The body of a mains inlet, on a switch box's lid. Datum: its axis, lid face at z = 0.

- EN 60309-2, 16 A, 3P+N+E, 6 h: well 48.8 mm inside, 56.1 mm outside, z = 15.8 to 52.8; key 6 x 4.9 mm at +y, above a lug for the coupler's lid.
- Lid: O-ring 49 x 1.5 mm; 2.9 mm screws at radius 19 mm and -18, 54, 126, 198 degrees, reaching from z = 7.1 to 13.5.
- Pins: 7 mm at (0, 13.25), 5 mm at (±12.6, 4.1). Collars, 1.5 mm larger, end at z = 12.1.
- Pin carrier: a 46.4 mm disc inside the neck, z = 5.1 to 7.1, which the screws clamp against their bosses. Stop lugs, on it and on the rotor, rise to z = 8.5.
- Rotor at (0, -10.7): 22.4 mm at the floor, 25.2 mm below z = 13.3; 1.5 mm O-ring on a 23.3 mm seat, z = 8.9 to 10.7. Two lock teeth along y, 3.6 mm wide, 25 mm across, rise to z = 14.7.
- 150 N sideways at the mouth.
- Outdoors; insulating, self-extinguishing.
- 50,000 a year.

The standard fixes the well and key; the work lies under the well's floor, where pins, rotor and screws meet. One moulding in PA6 V0 insulates and forms all these seats.

The floor is 2.3 mm thick. Sleeves below it are 0.1 mm tighter than the pins' collars, so they seal, and their upper ends stop the pins from being pulled out with the coupler. The rotor runs in a 25.6 mm socket, which squeezes its O-ring from 1.5 to 1.15 mm; a cone at the mouth leads the ring in. The ring on its seat measures 26.3 mm, so the edge of a cone that opened to only 25.9 mm could shave it and let water in. This one opens to 26.4 mm, at 30 degrees a side, and ends 0.4 mm below the ring's middle; at 20 degrees it would reach the middle and spoil the seal. The clearance below it opens to 26.6 mm at the lid, and the neck is 50.1 mm outside, to keep its wall. Two recesses, 4 mm wide, take the lock's teeth 1.2 mm deep.

The four screws enter bosses by 6.4 mm and end blind, so no water follows them. The key is cored from both sides to a 2 mm web, which avoids a lump.

The neck is weakest beside the rotor, at 1.06 mm. Even if that wall ran all round, the side load would give 150 x 49.6 / (π x 24.5² x 1.06) = 3.7 MPa.

The part in FreeCAD (millimetres):

```python
"""Shroud. The lid face, z = 0 in the brief, is at z = 58.5 (DISC_TOP) here."""

import FreeCAD as App
import Part
from FreeCAD import Vector
from math import cos, radians, sin, tan

DRAFT = 0.6
PLAY, PRESS = 0.2, 0.1
PILOT = 2.3
BOSS = 5.8
DISC_TOP = 58.5
SHROUD_D, SHROUD_BORE, SHROUD_DEEP, KEY_W, KEY_H, KEY_L = 56.1, 48.8, 37, 6, 4.9, 11
PIN_CIRCLE = 26.5
PIN_D = 5
EARTH_D = 7
FOOT_D, FOOT_TOP, NECK_D, NECK_BORE, FLANGE_D = 55.5, 61.3, 50.1, 46.6, 60.5
WELL_UNDER, WELL_FLOOR = 72, 74.3
COLLAR_STEP = 1.5
SLEEVE_WALL = 1.4
PLATE_TOP = 65.6
SOCKET_MOUTH = 67.2
COLLAR_TOP = 70.6
ROTOR_D = 22.4
SOCKET_D = 25.6
LOCK_W = 3.6
LOCK_TOP = 73.2


def polar(r, angle):
    return r * cos(radians(angle)), r * sin(radians(angle))


PINS = {net: polar(PIN_CIRCLE / 2, 90 + 72 * k) for k, net in enumerate(["PE", "L1", "L2", "L3", "N"])}
FIXED_PINS = [PINS[net] for net in ("PE", "L1", "N")]
ROTOR_AT = (0, PINS["L2"][1])
EAR_ANGLES = (-18, 54, 126, 198)
INLET_SCREWS = [polar(19, angle) for angle in EAR_ANGLES]


def outline(points, radii):
    """A closed wire through the points, each corner rounded by its radius."""
    corners = []
    for i, (p, radius) in enumerate(zip(points, radii)):
        if not radius:
            corners.append([p])
            continue
        u = (points[i - 1] - p).normalize()
        v = (points[(i + 1) % len(points)] - p).normalize()
        half = u.getAngle(v) / 2
        reach = radius / tan(half)
        middle = p + (u + v).normalize() * (radius / sin(half) - radius)
        corners.append([p + u * reach, middle, p + v * reach])
    edges = []
    for i, corner in enumerate(corners):
        if len(corner) == 3:
            edges.append(Part.Arc(*corner).toShape())
        edges.append(Part.LineSegment(corner[-1], corners[(i + 1) % len(corners)][0]).toShape())
    return Part.Wire(edges)


def block(w, h, r, x0, x1, at, taper=DRAFT):
    """A rounded rectangle in the YZ plane at x0, narrowing by the draft toward x1."""
    y, z = at
    wires = []
    for x, inset in ((x0, 0), (x1, abs(x1 - x0) * tan(radians(taper)))):
        a, b = w / 2 - inset, h / 2 - inset
        points = [Vector(x, y + i * a, z + j * b) for i, j in ((-1, -1), (1, -1), (1, 1), (-1, 1))]
        wires.append(outline(points, [r - inset if r else 0] * 4))
    return Part.makeLoft(wires, True, True)


def post(d, z0, z1, at=((0, 0),), taper=DRAFT):
    """Round posts from z0, narrowing by the draft toward z1."""
    height = abs(z1 - z0)
    end = d / 2 - height * tan(radians(taper))
    return [Part.makeCone(d / 2, end, height, Vector(x, y, z0), Vector(0, 0, z1 - z0)) for x, y in at]


def hole(d, z0, z1, at=((0, 0),)):
    return [Part.makeCylinder(d / 2, z1 - z0, Vector(x, y, z0)) for x, y in at]


top, r = WELL_FLOOR + SHROUD_DEEP, SHROUD_D / 2
mouth = SHROUD_BORE / 2 + SHROUD_DEEP * tan(radians(DRAFT))
section = [(0, WELL_UNDER), (NECK_BORE / 2, WELL_UNDER), (NECK_BORE / 2 + 0.15, DISC_TOP), (FOOT_D / 2, DISC_TOP),
           (FOOT_D / 2, FOOT_TOP), (NECK_D / 2, FOOT_TOP + 0.4), (NECK_D / 2, WELL_UNDER - 0.4), (FLANGE_D / 2, WELL_UNDER),
           (FLANGE_D / 2, WELL_FLOOR - 0.2), (r, WELL_FLOOR), (r, top), (mouth, top), (SHROUD_BORE / 2, WELL_FLOOR),
           (0, WELL_FLOOR)]
radii = [0.6 if x > r + 1 or z > top - 1 or abs(z - FOOT_TOP) < 0.1 else 0 for x, z in section]
profile = Part.Face(outline([Vector(x, 0, z) for x, z in section], radii))
shroud = profile.revolve(Vector(0, 0, 0), Vector(0, 0, 1), 360)

# key, and the lug behind which the coupler's lid hooks
for w, h, corner, at in ((KEY_H + 1, KEY_L, 0, (r + KEY_H / 2 - 0.5, top - KEY_L / 2)),
                         (8, 2.9, 0.8, (r + 4, (WELL_UNDER + WELL_FLOOR) / 2 - 0.3))):
    halves = [block(w, h, corner, 0, i * KEY_W / 2, at, 1) for i in (-1, 1)]
    shroud = shroud.fuse(halves[0].fuse(halves[1]))
shroud = shroud.removeSplitter()
for i in (-1, 1):
    shroud = shroud.cut(block(KEY_H - 1.6, KEY_L - 3, 0.5, i * KEY_W / 2, i, (r + KEY_H / 2 - 0.7, top - KEY_L / 2)))

shroud = shroud.fuse(post(BOSS + 0.4, WELL_UNDER, PLATE_TOP, INLET_SCREWS)).removeSplitter()
shroud = shroud.cut(hole(PILOT, PLATE_TOP, WELL_UNDER + 0.5, INLET_SCREWS))
for d, at in ((EARTH_D, FIXED_PINS[:1]), (PIN_D, FIXED_PINS[1:])):
    shroud = shroud.fuse(post(d + COLLAR_STEP + 2 * SLEEVE_WALL, WELL_UNDER, SOCKET_MOUTH, at)).removeSplitter()
    shroud = shroud.cut(hole(d + COLLAR_STEP - PRESS, SOCKET_MOUTH, COLLAR_TOP, at))  # seals on the pin's collar
    shroud = shroud.cut(hole(d + PLAY, COLLAR_TOP, WELL_FLOOR, at))

# the rotor's O-ring runs in it; its front runs into the neck
socket = post(SOCKET_D + 2.4, WELL_UNDER, SOCKET_MOUTH, [ROTOR_AT])[0]
wide = (SOCKET_D - 3) / 2
narrow = wide - (WELL_UNDER - SOCKET_MOUTH) * tan(radians(DRAFT))
front = Part.Face(Part.makePolygon([Vector(x, ROTOR_AT[1], z) for x, z in (
    (-wide, WELL_UNDER), (wide, WELL_UNDER), (narrow, SOCKET_MOUTH), (-narrow, SOCKET_MOUTH), (-wide, WELL_UNDER))]))
socket = socket.fuse(front.extrude(Vector(0, -SOCKET_D, 0)))
socket = socket.common(post(NECK_D - 1, WELL_UNDER, SOCKET_MOUTH)[0])
shroud = shroud.fuse(socket).removeSplitter()
shroud = shroud.cut(hole(SOCKET_D, SOCKET_MOUTH, WELL_UNDER, [ROTOR_AT]))
shroud = shroud.cut(post(SOCKET_D + 1, DISC_TOP, SOCKET_MOUTH, [ROTOR_AT]))  # lets the O-ring pass
shroud = shroud.cut(post(SOCKET_D + 0.8, SOCKET_MOUTH, SOCKET_MOUTH + 1, [ROTOR_AT], 30))  # wider than the O-ring, to lead it in
shroud = shroud.cut(hole(ROTOR_D + 2 * PLAY, WELL_UNDER, WELL_FLOOR, [ROTOR_AT]))

# seats of the lock's teeth
seat_w, seat_l = LOCK_W + 2 * PLAY, SOCKET_D + 1
seats = hole(SOCKET_D, WELL_UNDER, LOCK_TOP + 0.1, [ROTOR_AT])[0].common(
    Part.makeBox(seat_w, seat_l, LOCK_TOP + 0.1 - WELL_UNDER, Vector(-seat_w / 2, ROTOR_AT[1] - seat_l / 2, WELL_UNDER)))
shroud = shroud.cut(seats)

result = shroud.removeSplitter()
Part.show(result)
```
